The rear wall of a stove's fire chamber needs a shield that also warms the secondary air. Air enters through the wall, rises behind the shield and must leave in a row close under the baffle, through about 3 cm² in all, spread over the middle 300 mm.

Datum: inner face of the rear wall, on the centreline, at the height of the inlets. The inlets are five slots, 30 × 9 mm, at 60 mm pitch. Two M6 screws come from outside through 6.6 mm holes at x ±100, 139 mm up; the wall is 5 mm thick. The baffle's underside is 291 mm up. The fire bed's rear rim ends 35 mm below the datum. Stay within 25 mm of the wall, to leave room for logs.

Flames and logs touch the front face, which runs perhaps 200 °C hotter than the wall. We need 2,000 a year.

The shield lives in flame and must hold its own duct, so I cast it in grey iron, face down in sand: a 5 mm plate, 328 × 310 mm, with a rim 13 mm high that closes against the wall. It stands 18 mm into the chamber.

Eleven 6 mm holes give 11 × 28.3 = 311 mm², the 3.1 cm² asked for. They sit 22 mm under the baffle at 28 mm pitch, 280 mm from first to last. The inlets have about 12.6 cm², so the small holes set the flow, provided that the rim is tight. Round its 1,276 mm, a gap of 0.25 mm would have as much area as all the holes, and raw castings don't meet that closely. The rim must therefore be bedded in stove cement when the shield is screwed on. The eleven holes are drilled, being too small to cast cleanly.

Two bosses inside the duct take the screws. Their holes are blind, so no thread opens into the fire. Between the screws the shield grows 200 × 11e-6 × 200 = 0.4 mm more than the wall, and the clearance of the wall's holes takes that up.

The model, in FreeCAD:

```python
"""Liner, drawn where it stands in the stove: z is up and y runs toward the rear wall.
The brief's datum is at (0, 195, 301)."""

import math

import FreeCAD as App
import Part
from FreeCAD import Vector

HALF_D = 200
WALL = 5
DRAFT = 1.5
ROOT_R = 2
REBATE = 4
EDGE_R = 2.5
SECONDARY_D = 6  # eleven holes, always open
LINER_HALF, LINER_FOOT, LINER_Y, LINER_SCREW_X, LINER_SCREW_Z = 164, 276, 182, 100, 440
BAFFLE_Z = 592
TAP_DRILL = {5: 4.2, 6: 5, 8: 6.8}

LINER_TOP = BAFFLE_Z - REBATE - 2
MID_Z = (LINER_FOOT + LINER_TOP) / 2
BACK_Y = HALF_D - WALL
RIM = WALL + 0.5
SLOPE = math.tan(math.radians(DRAFT))


def panel(y0, inset0, y1, inset1):
    """The liner's outline, centred, with its rounded corners, drafted from y0 to y1."""
    r0, r1 = 10 - inset0, 10 - inset1
    # the corner axes stay put, only the radius changes with the inset
    x, z = LINER_HALF - 10, (LINER_TOP - LINER_FOOT) / 2 - 10
    wide = Part.makeWedge(-x, y0, -z - r0, -z - r1, -x, x, y1, z + r0, z + r1, x)
    tall = Part.makeWedge(-x - r0, y0, -z, -z, -x - r1, x + r0, y1, z, z, x + r1)
    quarter = Part.makeCone(r0, r1, y1 - y0, Vector(0, 0, 0), Vector(0, 0, 1), 90)
    quarter = quarter.rotated(Vector(0, 0, 0), Vector(1, 0, 0), -90)
    corners = [
        quarter.rotated(Vector(0, 0, 0), Vector(0, 1, 0), 90 * i).translated(Vector(sx * x, y0, sz * z))
        for i, (sx, sz) in enumerate([(1, -1), (-1, -1), (-1, 1), (1, 1)])
    ]
    solid = wide.multiFuse([tall] + corners).removeSplitter().Solids[0]
    return solid.translated(Vector(0, 0, MID_Z))


def tapped(size, thread):
    """A tapped hole's cutter, with its mouth at the origin and its tip along -y."""
    mouth, r, depth = size / 2, TAP_DRILL[size] / 2, thread + size / 3
    down = Vector(0, -1, 0)
    return Part.makeCylinder(mouth, thread + 1, Vector(0, 1, 0), down).multiFuse([
        Part.makeCylinder(r, depth - thread, Vector(0, -thread, 0), down),
        Part.makeCone(r, 0, 0.6 * r, Vector(0, -depth, 0), down),
    ])


plate = panel(LINER_Y - WALL, WALL * SLOPE, LINER_Y, 0)
front = min(plate.Faces, key=lambda f: f.CenterOfMass.y)
plate = plate.makeFillet(EDGE_R, front.Edges)

# the rim closes the air duct against the back
depth = BACK_Y - LINER_Y
rim = panel(LINER_Y, 0, BACK_Y, depth * SLOPE)
duct = panel(LINER_Y, RIM, BACK_Y, RIM - depth * SLOPE)
bosses = [
    Part.makeCone(
        9, 9 - depth * SLOPE, depth,
        Vector(s * LINER_SCREW_X, LINER_Y, LINER_SCREW_Z), Vector(0, 1, 0),
    )
    for s in (-1, 1)
]

liner = plate.multiFuse([rim.cut(duct)] + bosses).removeSplitter()
middle = Vector(0, LINER_Y, MID_Z)
floor = min(liner.Faces, key=lambda f: (f.CenterOfMass - middle).Length)
liner = liner.makeFillet(ROOT_R, floor.Edges)

for s in (-1, 1):
    liner = liner.cut(tapped(6, 13).translated(Vector(s * LINER_SCREW_X, BACK_Y, LINER_SCREW_Z)))

air_holes = [
    Part.makeCylinder(
        SECONDARY_D / 2, WALL + 2,
        Vector(28 * i, LINER_Y + 1, BAFFLE_Z - 22), Vector(0, -1, 0),
    )
    for i in range(-5, 6)
]

result = liner.cut(air_holes)
Part.show(result)
```
